Close the rear of a latch box at the left end of a server's front cover. Datum: x right from the middle, z up, y back from the cover's face.

The frame offers a seat at y = 22, from x = -239.4 to -202 and z = ±20.5, with bosses for 2.9 mm screws at x = -208.5, z = 8.3 and -13.3. Its peg, 3.3 x 10.6 mm, passes through at x = -210.25, z = -2.5. Two catches, 4 mm thick and 10 mm tall, pass at x = -216.5 with tops at z = 12.3 and -5.7, and rise 6 mm. A lock bar slides in a track in front of this part, which must keep it there with 0.4 mm of play. The bar's tab has its rear face at y = 20.5, from z = 12.6 to 15.9; locked, it spans x = -215.5 to -206.5, and it moves 5.5 mm to the right to unlock.

The latch inside the box pushes this part rearward with 106 N at the catches. The server's ear lies at y = 29; a push on the cover must land on it within 1 mm of travel. Beyond x = -226 go no further back than y = 24, 5 mm short of the ear, to clear the rack's screw heads. A foam pad needs a bed at x = -222.5, y = 25. 40,000 a year.

The part is a plate with a rim, moulded in PC-ABS V0. The plate is 2 mm thick and fits closely round the frame's peg, which places it, so the screw holes can be loose at 3.2 mm.

The latch pushes outside the line of screws, and the plate pries about its inner edge. That raises the screws' total to 106 x 14.5/6.5 = 236 N, or about 118 N each if they share it.

A rim on three sides rises to y = 28.4. It is the hard seat: a push meets the ear after 0.6 mm. The rim stops at x = -225.5, and beyond it the plate ends at y = 24, clear of the rack's screw heads.

The catches' openings are 5 mm wide and tall enough for the full 6 mm lift. A raised bed, 6.2 x 20.2 mm, brings the pad to y = 25. On the plate's front a rib 1.6 mm thick reaches y = 20.9 and keeps the lock bar in its track.

The part in FreeCAD (millimetres):

```python
"""Latch cover. The frame's guide peg places it; its rim is the hard seat of the left end."""

from math import radians, sqrt, tan

import FreeCAD as App
import Part
from FreeCAD import Vector

WIDTH, HEIGHT, SHEET = 482, 43.2, 0.8
REAR = 24  # rear edge of skin and frame
END_PLAY = 0.8
WALL, ROOT_R, DRAFT, FINE_DRAFT, FIT, PLAY = 2, 0.6, 1, 0.5, 0.1, 0.2  # of all the mouldings
FRONT = SHEET + FIT
COAT_PLAY = 0.25  # between rails and flanges, before the skin is coated
FRAME_W, FRAME_H = WIDTH - 2 * (SHEET + END_PLAY), HEIGHT - 2 * (SHEET + COAT_PLAY)
BOX_X, COVER_EDGE, COVER_Y = 210, -202, REAR - WALL  # the latch box's inner wall, its cover's edge, and the seat of the covers
BOX_WALL = -BOX_X - WALL - FIT
SCREW_HOLE = 3.2
LATCH_SCREWS = ((-208.5, 8.3), (-208.5, -13.3))
EAR_Y = 29
SEAT_Y = EAR_Y - 0.6
HOOK_PITCH, BARB, SHUT_OFF = 18, 4, 0.5  # of hooks and catches; margin of the steel that forms their barbs
CATCH_X = -216.5
CATCH_T = 4
CATCH_H = 6
CATCH_TOP = 12.3
CATCH_TOPS = (CATCH_TOP, CATCH_TOP - HOOK_PITCH)
GUIDE_Z = -2.5
GUIDE_H = 11
GUIDE_T = 3.7
PAD_X, PAD_W, PAD_H, PAD_T, PAD_R = -222.5, 6, 20, 6, 1.5  # urethane foam, 40 kPa at a third's squeeze: 5 N
PAD_Y = EAR_Y - 2 * PAD_T / 3
STROKE = 6
SLIDER_IN = -212.3
BAR_T = 1.2
BAR_R = 1
BAR_REAR = 20.5
BAR_TOP = 18.1
BAR_TIP = -215.5
BAR_TAB = 9
BAR_PLAY = 0.4
BAR_BEND_Z = BAR_TOP - BAR_T - BAR_R
SKIRT = 1.6


def span(x0, x1, z0, z1):
    """The corners of a rectangle."""
    (x0, x1), (z0, z1) = sorted((x0, x1)), sorted((z0, z1))
    return [(x0, z0), (x1, z0), (x1, z1), (x0, z1)]


def section(corners, y, inset=0, radius=0):
    """A right-angled outline at depth y, drawn in by the inset, with rounded corners."""
    points = [Vector(x, y, z) for x, z in corners]
    bends = []
    for before, corner, after in zip(points[-1:] + points[:-1], points, points[1:] + points[:1]):
        u = (before - corner).normalize()
        v = (after - corner).normalize()
        turn = u.cross(v).y  # 1 at an outer corner, -1 at an inner one
        r = max(radius - turn * inset, 0)
        corner = corner + (u + v) * (turn * inset)
        bends.append((r, corner + u * r, corner + (u + v) * (r * (1 - sqrt(0.5))), corner + v * r))
    edges = []
    for i, (r, start, middle, end) in enumerate(bends):
        edges.append(Part.LineSegment(bends[i - 1][3], start).toShape())
        if r > 0:
            edges.append(Part.Arc(start, middle, end).toShape())
    return Part.Wire(edges)


def prism(corners, y0, y1, radius=0):
    """An outline carried from depth y0 to y1, narrowing by the draft."""
    inset = abs(y1 - y0) * tan(radians(DRAFT))
    return Part.makeLoft([section(corners, y0, 0, radius), section(corners, y1, inset, radius)], True, True)


def drawn_in(run):
    """How far a finely drafted wall has drawn in after this run."""
    return run * tan(radians(FINE_DRAFT))


def guide_section(y):
    """The guide peg's corners at depth y."""
    less = drawn_in(y - FRONT)
    return span(BOX_WALL + less, BOX_WALL + GUIDE_T - less, GUIDE_Z - GUIDE_H / 2 + less, GUIDE_Z + GUIDE_H / 2 - less)


left, top, rim = -FRAME_W / 2 + PLAY, FRAME_H / 2 - FIT, PAD_X - PAD_W / 2
cover = prism(span(left, COVER_EDGE, -top, top), COVER_Y, SEAT_Y)

# the hollow, open past the rim at the left end
outline = [
    (left - WALL, -HEIGHT),
    (rim, -HEIGHT),
    (rim, SKIRT - top),
    (COVER_EDGE - WALL, SKIRT - top),
    (COVER_EDGE - WALL, top - SKIRT),
    (rim, top - SKIRT),
    (rim, HEIGHT),
    (left - WALL, HEIGHT),
]
hollow = prism(outline, SEAT_Y, REAR, 1)
floor = min(hollow.Faces, key=lambda face: face.CenterOfMass.y)
hollow = hollow.makeFillet(ROOT_R, floor.Edges)
cover = cover.cut(hollow)

# the pad's bed
bed_w, bed_h = PAD_W + PLAY, PAD_H + PLAY
cover = cover.fuse(prism(span(PAD_X - bed_w / 2, PAD_X + bed_w / 2, -bed_h / 2, bed_h / 2), REAR, PAD_Y, PAD_R))

# keeps the bar in its track
cover = cover.fuse(
    prism(span(SLIDER_IN + SHUT_OFF, BAR_TIP + BAR_TAB + 1, BAR_BEND_Z - SKIRT, BAR_BEND_Z), COVER_Y, BAR_REAR + BAR_PLAY)
)

# openings for the guide peg, the screws and the catches
through = WALL + ROOT_R
guide = Part.Face(section(guide_section(COVER_Y), COVER_Y, -FIT)).extrude(Vector(0, through, 0))
screws = [
    Part.makeCylinder(SCREW_HOLE / 2, through, Vector(x, COVER_Y, z), Vector(0, 1, 0))
    for x, z in LATCH_SCREWS
]
catches = []
for z in CATCH_TOPS:
    half = CATCH_T / 2 + SHUT_OFF
    corners = span(CATCH_X - half, CATCH_X + half, z - CATCH_H - BARB - PLAY, z + STROKE + PLAY)
    catches.append(Part.Face(section(corners, COVER_Y, 0, 0.5)).extrude(Vector(0, through, 0)))
for opening in [guide] + screws + catches:
    cover = cover.cut(opening)

result = cover.removeSplitter()
Part.show(result)
```
